This shaft carries a cable reel on an outdoor machine and brings the power out of it. Positions are from the end that takes the slip ring.

- Bearings, bore 25 mm, at 30 and 580. The shaft reaches 605.
- A sprocket, bore 25 mm with an 8 mm keyway, from 71 to 99. It delivers 10 N m, and its chain pulls down with 262 N.
- Reel hubs, bore 25 mm, at 170 and 505, sharing 300 N. The first, from 140 to 184, has an 8 mm keyway and takes the drive.
- The slip ring's rotor screws into the end: M16 × 1.5, 11 mm long. Its 9 mm lead must reach a junction box that turns with the shaft.
- The box is centred at 350, with M5 screws 54 mm either side and feet up to 122 mm long over all.
- The far end is closed by an M16 × 1.5 plug. Any water inside must get out.
- 30 a year.

The lead has to pass under a bearing, the sprocket and a hub, so the shaft is hollow. Stainless inch tube with a 12.7 mm bore takes the 9 mm lead. I saw it to 605 mm and grind the outside to 24.98 mm for the bearings.

Both ends are tapped M16 × 1.5, 15 mm deep. One key seat from 67.5 to 192.5 serves sprocket and first hub with a single key.

The lead comes out through a slot 60 mm long and 12 mm wide, from 200 to 260, between the hub and the box. It also drains the bore. This is the weakest section: the loads give about 26 N m there, and with one wall open the modulus is about 715 mm³, so the stress is 36 MPa, against a yield near 205.

A flat 130 mm long and 1 mm deep seats the box's feet, with two M5 holes through the wall.

The model, in OpenSCAD:

```openscad
// Cable shaft.

$fn = 96;

SHAFT_D = 25;
SHAFT_PLAY = 0.02;
KEY_W = 8;
KEY_H = 7;
KEY_SEAT = 4;
KEY_SEAT_W = KEY_W - 0.03;  // P9: the key is tight in the shaft
REEL_SHAFT_Y = 1700;
REEL_SHAFT_L = 605;
REEL_BORE = 12.7;
LEAD_SLOT = [60, 12];
LEAD_SLOT_Y = 1930;
JUNCTION_Y = 2050;
JUNCTION_SCREWS = [-54, 54];
JUNCTION_FLAT = [130, 11.5];
REEL_KEY_Y = 1830;
REEL_KEY_L = 125;
PORT_D = 16;
PORT_DEPTH = 15;
SEAT_R = (SHAFT_D - SHAFT_PLAY) / 2;
eps = 0.01;

// Lays a profile's length along the shaft, facing +x.
module on_side(x, z) {
    translate([x, 0, z]) rotate([0, 90, 0]) children();
}

module slot(length, width) {
    hull()
        for (side = [-1, 1])
            translate([side * (length - width) / 2, 0]) circle(d = width);
}

// What the end mill takes out of a shaft for a key, on its +x side.
module key_seat(length, at = 0, width = KEY_SEAT_W) {
    on_side(SHAFT_D / 2 - KEY_SEAT, at)
        linear_extrude(KEY_H) slot(length, width);
}

// A hole that runs from x = `start` toward the axis.
module radial(d, start, length, z) {
    on_side(start - length, z) cylinder(d = d, h = length + eps);
}

// ground tube; the slip ring's lead runs through it
module hollow_shaft() {
    difference() {
        cylinder(r = SEAT_R, h = REEL_SHAFT_L);
        translate([0, 0, -eps]) cylinder(d = REEL_BORE, h = REEL_SHAFT_L + 2 * eps);
        for (z = [-eps, REEL_SHAFT_L - PORT_DEPTH])
            translate([0, 0, z]) cylinder(d = PORT_D, h = PORT_DEPTH + eps);
        key_seat(REEL_KEY_L, REEL_KEY_Y - REEL_SHAFT_Y);
    }
}

length = JUNCTION_FLAT[0];
flat = JUNCTION_FLAT[1];
box = JUNCTION_Y - REEL_SHAFT_Y;

difference() {
    hollow_shaft();
    on_side(0, LEAD_SLOT_Y - REEL_SHAFT_Y)
        linear_extrude(SHAFT_D) slot(LEAD_SLOT[0], LEAD_SLOT[1]);
    on_side(flat, box)
        linear_extrude(SHAFT_D) square([length, SHAFT_D], center = true);
    for (z = JUNCTION_SCREWS)
        radial(5, flat, flat, box + z);  // M5
}
```
